Six fibre splices have to be held side by side on the flat floor of a storage tray, and 60,000 of these holders are needed a year.

- Each splice is in a stiff sleeve, 60 mm long and 2.4 to 3.0 mm across. Both sizes must fit any place.
- A fingertip presses a sleeve in from above with less than 10 N. Sleeves already in place must not loosen.
- Sleeves stay in when the tray is upside down, and come out by lifting one end.
- Measured from the holder's middle, across the sleeves: a neighbouring block starts at 13.4 mm on one side, the tray's lip at 13.5 mm on the other.
- Along the sleeves: 40 mm at most, so that both ends stay free to grasp.
- Height: 5.1 mm above its underside, where the cover may come.
- It is stuck to the floor. Bare fibres pass close by. Minus 40 to plus 65 °C.

Six sleeves in 26 mm of width gives a pitch of 4.2 mm. A 3.0 mm sleeve passing a 1.7 mm throat bends each finger by 0.65 mm over a height of 2.6 mm, about 13 % strain at 0.9 mm thick. So I mould the holder in TPU of 90 Shore A.

With a comb at each end, every sleeve is held at two places. Each comb has two rows, for odd and even slots, so no finger touches two sleeves. The seat is 2.3 mm, narrower than the smallest sleeve. The fingers lean in to the throat 3.6 mm up, above the sleeve's middle, and press it down on a raised bed.

Fingers thin from 1.35 mm at the root to 0.5 mm at the tip and lean in only 0.3 mm, so they strip from the mould by bending. Plain posts complete the corners. The underside is flat for sticking, and the whole is 4.6 mm high.

The part in FreeCAD (millimetres):

```python
"""Splice holder."""

import math

import FreeCAD as App
import Part
from FreeCAD import Vector

HOLDER_LENGTH, HOLDER_WIDTH, HOLDER_HEIGHT = 25.4, 26, 4.6
PLATE, BED, BED_LENGTH = 1, 1.6, 12  # the sleeves lie on the bed, above the fingers' roots
DRAFT = 1  # degrees
SLOTS, SLOT_PITCH, COMB = 6, 4.2, 6
ROW = 2.5
SEAT, THROAT, MOUTH = 2.3, 1.7, 2.6  # between two fingers
NECK_Z, THROAT_Z = 2.9, 3.6  # the fingers lean in between these heights
ROOT, FINGER, TIP = 1.35, 0.9, 0.5  # a finger only thins upward, so it strips from the mould unsqueezed
POST_ROOM = 1.55  # from an end slot's middle to the corner post


def drafted_block(length, width, height, z=0):
    """A block centred on the Z axis, length by width at its foot, with drafted sides."""
    x, y = length / 2, width / 2
    inset = height * math.tan(math.radians(DRAFT))
    # a wedge narrows along Y, so it is stood up
    wedge = Part.makeWedge(-x, 0, -y, -y + inset, -x + inset, x, height, y, y - inset, x - inset)
    return wedge.rotated(Vector(0, 0, 0), Vector(1, 0, 0), 90).translated(Vector(0, 0, z))


def bar(points):
    """A (y, z) outline extruded along X, ROW to each side."""
    corners = [Vector(-ROW, y, z) for y, z in points]
    return Part.Face(Part.makePolygon(corners + corners[:1])).extrude(Vector(2 * ROW, 0, 0))


def finger_row():
    """A pair of fingers at every other slot, and the post that completes the comb's far corner."""
    seat, throat, mouth = SEAT / 2, THROAT / 2, MOUTH / 2
    end_slot, edge = (SLOTS - 1) * SLOT_PITCH / 2, HOLDER_WIDTH / 2
    finger = [(seat, PLATE), (seat + ROOT, PLATE), (seat + FINGER, NECK_Z), (throat + FINGER, THROAT_Z),
              (mouth + TIP, HOLDER_HEIGHT), (mouth, HOLDER_HEIGHT), (throat, THROAT_Z), (seat, NECK_Z)]
    post = end_slot + POST_ROOM
    bars = [bar([(post, PLATE), (edge, PLATE), (post + TIP, HOLDER_HEIGHT), (post, HOLDER_HEIGHT)])]
    for i in range(SLOTS // 2):
        slot = -end_slot + 2 * i * SLOT_PITCH
        for side in (-1, 1):
            bars.append(bar([(slot + side * y, z) for y, z in finger]))
    block = drafted_block(ROW, HOLDER_WIDTH, HOLDER_HEIGHT - PLATE, PLATE)
    return block.common(Part.makeCompound(bars))


row = finger_row()
outer = (HOLDER_LENGTH - ROW) / 2
flare = 2 * PLATE * math.tan(math.radians(DRAFT))  # the plate widens toward its underside

plate = drafted_block(HOLDER_LENGTH + flare, HOLDER_WIDTH + flare, PLATE)
bed = drafted_block(BED_LENGTH, HOLDER_WIDTH, BED - PLATE, PLATE)
rows = Part.makeCompound([
    row.translated(Vector(-outer, 0, 0)),
    row.translated(Vector(outer - COMB + ROW, 0, 0)),
])

result = plate.multiFuse([bed, rows, rows.rotated(Vector(0, 0, 0), Vector(0, 0, 1), 180)]).removeSplitter()
Part.show(result)
```
